Eleven contact pins join a timer to a standard round relay socket. The need is 550,000 a year.
- Socket side: diameter 2.36, reaching 10 mm out from the plug's face, with an end that finds its way into the contact.
- The pin sits in a glass-filled plastic wall 3 mm thick, in a hole of 1.9 mm. It must not turn loose or move either way.
- Plugging and unplugging put 80 N on all the pins together.
- Behind the wall a stranded lead, AWG22 at the thickest, is soldered to the pin; it carries up to 3 A at 250 V AC.
- Neighbouring pins stand 5.37 mm apart between centres. At least 2.7 mm of air must remain between them on both sides of the wall.

Everything here is round and the number is large, so I cold head the pin from ductile brass and plate it with nickel. The contact part is 2.36 thick and tapers over its last 0.8 mm.

A shank of 1.8 passes through the wall. The step between the two forms the outer shoulder. Inside, the hollow tail is staked out to a rim 0.5 mm high. I stop that rim at 2.36 mm, the width of the contact part, which leaves 3.0 mm of air on both sides. Shoulder and rim each bear on 1.5 mm² round the hole, so a pin's share of 7.3 N gives under 5 MPa.

The hollow does a second job as the solder cup: 1 mm wide and 2 mm deep, it takes the lead's strands. Round it, 1.76 mm² of brass remains, or 1.7 A/mm² at 3 A.

CAD program (CadQuery, mm):

```python
"""Pin."""

import cadquery as cq

PIN_D = 2.36
PIN_L = 10
SHANK_D, CUP_D, CUP_DEPTH, STAKE_D, STAKE_H = 1.8, 1, 2, PIN_D, 0.5
PLUG_T = 3


def pin_profile(tail_d=STAKE_D, tail_l=STAKE_H):
    """Half section of a contact pin, as (r, z) from the plug's face; the tail is a solder cup."""
    end, cup = -PLUG_T - tail_l, -PLUG_T - STAKE_H + CUP_DEPTH
    tail = [(tail_d / 2, end), (tail_d / 2, -PLUG_T), (SHANK_D / 2, -PLUG_T)] if tail_d > SHANK_D else [(SHANK_D / 2, end)]
    return [(0, cup), (CUP_D / 2, cup), (CUP_D / 2, end), *tail, (SHANK_D / 2, 0), (PIN_D / 2, 0), (PIN_D / 2, PIN_L - 0.8), (PIN_D / 4, PIN_L), (0, PIN_L)]


def make_pin(*tail):
    return (
        cq.Workplane("XZ")
        .polyline(pin_profile(*tail))
        .close()
        .revolve(360, (0, 0, 0), (0, 1, 0))
    )


result = make_pin()
```
